Three pivots meet in this lever, which passes the levelling motion of a robot arm round its elbow. From the elbow axis, one link's pivot lies 470 mm away at 156.5° from forward level and the other's 345 mm away at 41°; from the robot's mid-plane, their eyes end at 160 and 212 mm, the first is centred on 130 mm, and the arm's head ends at 190 mm. It turns on two taper roller bearings of 55 x 100 x 22.75 mm on an overhung axle, and holds 50 mm pins whose flanges take four M8 screws on a 76 mm circle. A 65 x 100 x 10 mm shaft seal closes the hub towards the arm, and a cap with six M6 screws on a 126 mm circle closes its far end. A harness clamp sits 215 mm from the elbow axis towards the second link's pivot and 268 mm from the mid-plane, on two M6 screws 68 mm apart on a level line. Normal pulls are about 3 kN, but a crash may put 78 kN into the first link, about 18° off the line to the elbow. Volume is 300 a year.

The crash case decides, so I cast it in ductile iron, which gives before it breaks. The rear spoke can't lie in line with its link, because the arm's head is in the way. It runs from 200 to 251 mm, with its middle 95 mm beside the link's.

At its waist the spoke is 90 x 51 mm. There 78 kN × 95 mm bends it sideways with about 190 MPa, before the direct pull and the bending in its own plane. That is why it is 51 mm thick. The worst place is 360 mm from the elbow axis, where the spoke is 84 mm wide and a 9 mm hole for clamping the casting goes through it: 227 MPa sideways, 19 MPa from the pull and 44 MPa in its own plane make 290 MPa. So the iron must be EN-GJS-500-7, which yields at 300 MPa in this thickness; EN-GJS-400-15 yields at 250 MPa and would stay bent.

The hub is 176 mm across, which leaves at least 36 mm of iron round the bearings. They stand back to back against a shoulder, to hold the overhung lever upright. The rear pin's boss is 90 mm long and the front one's 70 mm; both start 3 mm from their links. Cored holes and 3 mm of stock keep the boring short.

The part in CadQuery (millimetres):

```python
"""Crank. The origin lies on the elbow axis in the robot's mid-plane; x points forward, y down and z across the robot towards the lever, so angles above level are negative here."""

import math
import cadquery as cq

REAR_LENGTH, REAR_ANGLE = 470, 156.5  # short sides of the rear parallelogram
FRONT_LENGTH, FRONT_ANGLE = 345, 41  # short sides of the front one


def flat(length, angle):
    """A step in a sketch."""
    return cq.Vector(length * math.cos(math.radians(angle)), length * math.sin(math.radians(angle)), 0)


STOCK = 3
DRAFT = 1.5
EDGE_BREAK, FREE_ARC = 0.4, 230  # on the cut edges that a hand meets; round a boss whose face runs out into a spoke or wall, over this arc
FIXTURE_D = 9  # holes for the screws that hold a large casting on the machine's table
PITCH = {3: 0.5, 4: 0.7, 5: 0.8, 6: 1, 8: 1.25, 10: 1.5, 12: 1.75, 16: 2, 20: 2.5}
SHIM = 1  # the usual thickness of a shim pack, chosen at fitting for 0.03 of preload
CRANK_NEAR, CRANK_FAR, CRANK_PARTING, CRANK_PAD, CRANK_R = 198, 288, 228, 268, 88
CRANK_SPACER, CRANK_SHOULDER = (64, 22), 88  # the sleeve between the inner rings of its bearings, and the bore between their outer rings
LINK_NEAR = 100
ROD_NEAR = 152
EYE_WIDE = 60
EYE_R = 50
HOLDER, EYE_GAP = 70, 3  # the boss that holds a pivot pin
SPOKE_FAR, LONG_HOLDER = 251, 90  # the far face of both crank spokes, and the boss that ends the rear one, which passes the crash load between the spoke and the rear link
PIN_D = 50
PIN_CIRCLE = 76
BIG_TAPER = (55, 100, 22.75, 21, 18)
SEAL_LAND = 13
RING_GRIP = 0.04
CRANK_CAP_CIRCLE = 126


def turned(body, angle):
    return body.rotate((0, 0, 0), (0, 0, 1), angle)


def lean(height):
    return abs(height) * math.tan(math.radians(DRAFT))


def drum(r, z0, parting, z1, edge):
    """A round boss that draws both ways from the parting."""
    section = (
        cq.Sketch()
        .polygon([(0, z0), (r - lean(parting - z0), z0), (r, parting), (r - lean(z1 - parting), z1), (0, z1), (0, z0)])
        .vertices("(<Y or >Y) exc <X")
        .fillet(edge)
    )
    return cq.Workplane("XZ").placeSketch(section).revolve(360, (0, 0, 0), (0, 1, 0))


def drawn(outline, z0, parting, z1):
    """A flat outline that draws both ways from the parting."""
    upper = cq.Workplane("XY").placeSketch(outline).extrude(z1 - parting, taper=DRAFT)
    lower = cq.Workplane("XY").placeSketch(outline).extrude(parting - z0, taper=DRAFT).mirror("XY")
    return upper.union(lower).translate((0, 0, parting))


def blend(casting, at, r):
    """Rounds the hollow corners round the boss that stands there."""
    solid = casting.solids().val()

    def hollow(edge):
        faces = edge.ancestors(solid, "Face").Faces()
        if len(faces) != 2:
            return False
        middle = edge.positionAt(0.5)
        a, b = [face.normalAt(middle) for face in faces]
        return a.cross(b).Length > 0.25 and solid.isInside(middle + (a - b) * 0.01)

    near_boss = cq.selectors.BoxSelector((at.x - 100, at.y - 100, 0), (at.x + 100, at.y + 100, 400))
    return casting.edges(near_boss).filter(hollow).fillet(r)


def face_off(casting, at, near, far, r):
    """Clears both ends of a round boss of their stock."""
    for z in (near - STOCK - 1, far):
        casting = casting.cut(cq.Workplane("XY", origin=(at.x, at.y, z)).circle(r).extrude(STOCK + 1))
    return casting


def seat(casting, d, depth, lead=1):
    """Bores with a lead-in chamfer."""
    return casting.cskHole(d, d + 2 * lead, 90, depth)


def tapped(casting, m, depth):
    """Blind threads, drilled three pitches deeper."""
    return casting.cboreHole(round(m - PITCH[m] + 0.01, 1), m, depth, depth + 3 * PITCH[m])


def break_rim(casting, at, z, r, angle, arc):
    """Breaks the edge of a faced round boss, over the arc about the angle that stands free."""
    b = EDGE_BREAK
    r -= lean(z - CRANK_PARTING)
    tool = (
        cq.Workplane("XZ")
        .polyline([(r - 2 * b, b), (r + b, -2 * b), (r + b, b)])
        .close()
        .revolve(arc, (0, 0, 0), (0, 1, 0))
    )
    if z < CRANK_PARTING:
        tool = tool.mirror("XY")
    return casting.cut(turned(tool, angle - arc / 2).translate((at.x, at.y, z)))


CRANK_EYES = [(flat(REAR_LENGTH, -REAR_ANGLE), LINK_NEAR + EYE_WIDE + EYE_GAP, LONG_HOLDER), (flat(FRONT_LENGTH, -FRONT_ANGLE), ROD_NEAR + EYE_WIDE + EYE_GAP, HOLDER)]
CRANK_CLAMP = flat(215, -FRONT_ANGLE)
BREAKOUT_SCREWS = [CRANK_CLAMP + cq.Vector(x, 0, 0) for x in (-34, 34)]
CRANK_FIXTURE = [CRANK_CLAMP, *[flat(r, -REAR_ANGLE) for r in (150, 360)]]
CRANK_CUPS = [CRANK_NEAR + SEAL_LAND + BIG_TAPER[2] + k * (CRANK_SPACER[1] + SHIM - 2 * (BIG_TAPER[2] - BIG_TAPER[3])) for k in (0, 1)]  # they stand back to back on a shoulder


def spoke(length, z0, z1):
    waist = 0.6 * length
    outline = (
        cq.Sketch()
        .polygon([(0, -82), (waist, -45), (length, -38), (length, 38), (waist, 45), (0, 82), (0, -82)])
        .vertices(">>X[1]")
        .fillet(600)
    )
    return drawn(outline, z0, CRANK_PARTING, z1).faces("<Z or >Z").edges().fillet(2.5)


# The casting
hub = cq.Vector(0, 0, 0)
rear_spoke = turned(spoke(REAR_LENGTH, 200, SPOKE_FAR), -REAR_ANGLE)
front_spoke = turned(spoke(FRONT_LENGTH, 217, SPOKE_FAR), -FRONT_ANGLE)
crank = turned(drum(CRANK_R, CRANK_NEAR - STOCK, CRANK_PARTING, CRANK_FAR + STOCK, 2), 90)
crank = blend(crank.union(rear_spoke.add(front_spoke)), hub, 3)
for (eye, near, thick), angle in zip(CRANK_EYES, (REAR_ANGLE, FRONT_ANGLE)):
    boss = drum(EYE_R + 3, near - STOCK, CRANK_PARTING, near + thick + STOCK, 2)
    crank = blend(crank.union(turned(boss, -angle).translate(eye)), eye, 5)
pad = cq.Sketch().rect(96, 44).vertices().fillet(8)
crank = crank.union(drawn(pad, CRANK_PARTING - 6, CRANK_PARTING, CRANK_PAD).translate(CRANK_CLAMP))

# The hub's bearing seats and the threads for its cap
crank = face_off(crank, hub, CRANK_NEAR, CRANK_FAR, CRANK_R + 2)
near_face = cq.Workplane(cq.Plane(origin=(0, 0, CRANK_NEAR), xDir=(1, 0, 0), normal=(0, 0, -1)))
far_face = cq.Workplane("XY", origin=(0, 0, CRANK_FAR))
crank = seat(crank.copyWorkplane(near_face), BIG_TAPER[1] - RING_GRIP, CRANK_CUPS[0] - CRANK_NEAR)
crank = seat(crank.copyWorkplane(far_face), BIG_TAPER[1] - RING_GRIP, CRANK_FAR - CRANK_CUPS[1])
crank = crank.copyWorkplane(far_face).hole(CRANK_SHOULDER, CRANK_FAR - CRANK_NEAR)
crank = tapped(crank.copyWorkplane(far_face).polarArray(CRANK_CAP_CIRCLE / 2, 45, 360, 6), 6, 14)

# The pins' bores and the threads for their flanges
for eye, near, thick in CRANK_EYES:
    crank = face_off(crank, eye, near, near + thick, EYE_R + 5)
    outer = cq.Workplane("XY", origin=(eye.x, eye.y, near + thick))
    crank = seat(crank.copyWorkplane(outer), PIN_D, thick + 1)
    crank = tapped(crank.copyWorkplane(outer).polarArray(PIN_CIRCLE / 2, 45, 360, 4), 8, 18)

pad_face = cq.Workplane("XY", origin=(0, 0, CRANK_PAD))
crank = tapped(crank.copyWorkplane(pad_face).pushPoints(BREAKOUT_SCREWS), 6, 12)
crank = crank.copyWorkplane(pad_face).pushPoints(CRANK_FIXTURE).hole(FIXTURE_D, 75)

# Of the hub, the rear eye and the front eye, on the near and the far side
crank = break_rim(crank, hub, CRANK_NEAR, CRANK_R, 180 - REAR_ANGLE, FREE_ARC)
crank = break_rim(crank, hub, CRANK_FAR, CRANK_R, 180 - REAR_ANGLE, 360)
for (eye, near, thick), angle, arcs in zip(CRANK_EYES, (REAR_ANGLE, FRONT_ANGLE), ((360, FREE_ARC), (FREE_ARC, 360))):
    for z, arc in zip((near, near + thick), arcs):
        crank = break_rim(crank, eye, z, EYE_R + 3, -angle, arc)

result = crank
```
